Carry a motor's magnets on its shaft and close their magnetic circuit: the magnets are 20 segments forming a ring of 26 mm bore, 29.4 mm outside and 5.5 mm long, turning at up to 3,000 rpm inside a stator with 0.3 mm of air gap. From the rear face of the spacer on the shaft, the magnets lie from 5.1 mm in front to 0.4 mm behind, round a fixed bearing sleeve 14 mm across that ends 0.5 mm in front. The shaft is 4.99 mm with a flat 1.99 mm from its axis and ends 2 mm behind, and a screw with a 9 mm head clamps at 2.4 mm behind. Torque reaches 0.27 N m, and 1,500 rotors are made each year.

The magnets sit over the bearing sleeve, so the hub is a cup, open to the front. It has to be steel, because its wall is the magnets' return path. A pole is π × 26/20 = 4.1 mm wide, and half its flux passes through the 1.18 mm wall, which raises the flux density about 1.7 times. A thinner wall would raise it further.

Free-cutting 11SMnPb30 is turned, with the magnet seat and the centre hole in one chucking, since an air gap of 0.3 mm leaves little for run-out. Zinc plating protects it.

The seat is 25.96 mm across, which leaves a thin gap for adhesive, and a 27 mm rim stops the magnets at the rear. The web is only 0.9 mm thick, so a 9 mm boss lengthens the hole to 2.4 mm and gives the screw's head its seat. The shaft ends 0.4 mm inside the hole, so that the screw clamps the hub, and this leaves 2 mm of grip. The hole is broached to a D with 0.02 mm of play at the flat.

CAD program (CadQuery, mm):

```python
"""Rotor hub. A steel cup over the sleeve, which carries the magnets and closes their flux.

Drawn about Z, which points to the rear. The rear face of the spacer is at z = 27.5 (HUB_WEB_Z).
"""

import math

import cadquery as cq

SLIP = 0.04
BEARING_FIT = 0.01
IN_END_PLAY = 0.1
EDGE = 0.2
LEAD_IN = 0.3
BUSH_L = 3
ROTOR_BORE = 5
ROTOR_BEARING_W = 4
SPACER_T = 0.5
CARRIER_Z, CARRIER_T = 13.2, 1.5
CARRIER_BACK = CARRIER_Z + CARRIER_T
BUSH_Z = CARRIER_BACK + IN_END_PLAY
WALL_Z = BUSH_Z + BUSH_L + IN_END_PLAY
ROTOR_BEARING_Z = WALL_Z + 0.6
SPACER_Z = ROTOR_BEARING_Z + ROTOR_BEARING_W
SLEEVE_END = SPACER_Z + SPACER_T + ROTOR_BEARING_W
STATOR_Z = 22.4
STACK = 5.5
STATOR_BACK = STATOR_Z + STACK
MAGNET_BORE = 26
HUB_BORE, HUB_WEB_D, HUB_BOSS_D = 23.6, 27, 9
HUB_WEB_Z, HUB_WEB_BACK, HUB_BACK = SLEEVE_END + SPACER_T, 28.4, 29.9
SHAFT_FLAT = 2.0


def hub_hole():
    """A circle with a flat toward +X."""
    radius = (ROTOR_BORE + BEARING_FIT) / 2
    flat = SHAFT_FLAT + BEARING_FIT
    half = math.sqrt(radius**2 - flat**2)
    return (
        cq.Workplane("XY", origin=(0, 0, HUB_WEB_Z))
        .moveTo(flat, half)
        .threePointArc((-radius, 0), (flat, -half))
        .close()
    )


seat = (
    cq.Workplane("XY", origin=(0, 0, STATOR_Z))
    .circle((MAGNET_BORE - SLIP) / 2)
    .extrude(STACK)
    .faces("<Z")
    .edges()
    .chamfer(LEAD_IN)
)
web = (
    cq.Workplane("XY", origin=(0, 0, STATOR_BACK))
    .circle(HUB_WEB_D / 2)
    .extrude(HUB_WEB_BACK - STATOR_BACK)
    .faces(">Z")
    .edges()
    .chamfer(EDGE)
)
boss = (
    cq.Workplane("XY", origin=(0, 0, HUB_WEB_BACK))
    .circle(HUB_BOSS_D / 2)
    .extrude(HUB_BACK - HUB_WEB_BACK)
    .faces(">Z")
    .edges()
    .chamfer(EDGE)
)
inside = (
    cq.Workplane("XY", origin=(0, 0, STATOR_Z))
    .circle(HUB_BORE / 2)
    .extrude(HUB_WEB_Z - STATOR_Z)
)

result = (
    seat.union(web)
    .union(boss)
    .cut(inside)
    .cut(hub_hole().extrude(HUB_BACK - HUB_WEB_Z))
)
```
